A wire bonder's stereo microscope hangs on a horizontal cross rod, which a thicker rod holds out in front of the cast head frame. Design the thicker rod. Distances are along its axis, from the frame's front face.

- Frame: a 22 mm bore, 32 mm deep. Its floor is 8 mm thick, with a 9 mm hole, and can be reached from behind.
- Cross rod: 11.97 mm in diameter. It crosses the axis at right angles, 45 mm in front of the face.
- The operator tilts the microscope by 15° about the cross rod. The setting must be clamped with a hand tool, and hold 4 N m of weight.
- Tilt stop: a fork on the cross rod, 4 mm thick, runs along the left side. It needs a 5 mm pin, parallel to the cross rod and 11 mm from its axis, toward the frame and 25° below the horizontal. A hand may add 5 N m there.
- Clean, dry room; the rod stays visible.
- 200 a year.

Clamping and tilting happen at one place, so I let the rod's own end be the clamp. It is ground bar of 17-4 PH stainless, 94 mm long and 21.97 mm thick, which fits the frame's bore without turning its length. Only the ends are turned. An M8 thread in the rear end takes a bolt from behind.

The front end has a 12 mm cross bore and a slit of 1.5 mm. The slit runs 12 mm past the bore, so that the halves can bend. An M4 screw closes them, 10 mm in front of the cross rod. To hold 4 N m, each half must press with 4000 / (2 × 0.15 × 6) = 2220 N. The screw has the longer lever, 28 mm against 18 mm from the slit's end, so it needs 2220 × 18 / 28 = 1430 N. Bending the halves through the 0.03 mm of play takes about 800 N more. An M4 gives these 2230 N.

In 303 the halves are too weak for it. Over the cross bore each is 5 mm thick, with a section modulus of 38 mm³, and the screw pulls 10 mm away: 2230 × 10 / 38 = 590 MPa. Annealed 303 yields at 240 MPa, and cold-drawn bar at about 400 MPa. So I take 17-4 PH in condition H1150, which yields at 725 MPa. The bar is bought already aged to it: it cuts more slowly than 303, but the finished rod needs no furnace, which would tint it.

The stop pin is pressed into a hole reamed 0.02 mm under size. It leaves 2.5 mm of steel to the cross bore and 1.4 mm to the slit. A small flat is milled on the left side first, because a drill would wander on the round. The fork's middle stands 5 mm off that flat, so the weight and the hand, 9 N m together, load the pin with 820 N and bend it at 330 MPa. A soft pin could stay bent after that, so it is a hardened one, to ISO 8734.

The model, in OpenSCAD:

```openscad
// Left rod. Its slit end clamps the microscope's cross rod.
// Of 17-4 PH stainless, condition H1150: the clamp screw bends the halves at 590 MPa.
// Its axis is y, which runs back into the frame; the frame's front face is at y = 72. z is up.

$fn = 96;
eps = 0.01;

// Rotations that point z the given way
RIGHT = [0, 90, 0];
LEFT = [0, -90, 0];
BACK = [-90, 0, 0];
FRONT = [90, 0, 0];
UP = [0, 0, 0];
DOWN = [180, 0, 0];

PRESS = 0.02;
ROD_D = 22;
ROD_SEAT = 104;
LEFT_ROD_END = 10;
ROD_CLAMP_Y = 17;
CROSS_ROD_Y = 27;
ROD_SLIT = [45, 1.5];
TILT_PIN_R = 11;
TILT_PIN_D = 5;  // hardened: takes the microscope's 4 N m and a hand's 5 N m at 330 MPa
TILT_PIN_ANGLE = -25;
TILT_PIN = [0, CROSS_ROD_Y + TILT_PIN_R * cos(TILT_PIN_ANGLE), TILT_PIN_R * sin(TILT_PIN_ANGLE)];
TILT_FLAT_X = -8;
TILT_FLAT_Y = CROSS_ROD_Y + 11;
TILT_FLAT_W = 8;


// A block between its faces.
module block(x0, x1, y0, y1, z0, z1) {
    translate([x0, y0, z0])
        cube([x1 - x0, y1 - y0, z1 - z0]);
}

module drill(d, at, way, depth) {
    translate(at)
        rotate(way)
            cylinder(d = d, h = depth);
}

// Revolves an outer profile of [diameter, z] about z.
module turn(profile) {
    rotate_extrude()
        polygon([
            [0, profile[0][1]],
            for (p = profile) [p[0] / 2, p[1]],
            [0, profile[len(profile) - 1][1]]
        ]);
}

difference() {
    rotate(BACK)
        turn([
            [ROD_D - 1, LEFT_ROD_END],
            [ROD_D - 0.03, LEFT_ROD_END + 0.5],
            [ROD_D - 0.03, ROD_SEAT - 1],
            [ROD_D - 2, ROD_SEAT]
        ]);
    drill(8, [0, ROD_SEAT + eps, 0], FRONT, 20 + eps);
    drill(12, [-12, CROSS_ROD_Y, 0], RIGHT, 24);
    block(-12, 12, LEFT_ROD_END - eps, ROD_SLIT[0], -ROD_SLIT[1] / 2, ROD_SLIT[1] / 2);
    block(-12, TILT_FLAT_X, TILT_FLAT_Y - TILT_FLAT_W / 2, TILT_FLAT_Y + TILT_FLAT_W / 2, -12, 12);  // the stop pin's drill starts on it
    drill(TILT_PIN_D - PRESS, TILT_PIN + [12, 0, 0], LEFT, 24);
    drill(4, [0, ROD_CLAMP_Y, 0], DOWN, 12);
    drill(4.5, [0, ROD_CLAMP_Y, 0], UP, 12);
    drill(8, [0, ROD_CLAMP_Y, 7], UP, 5);
}
```
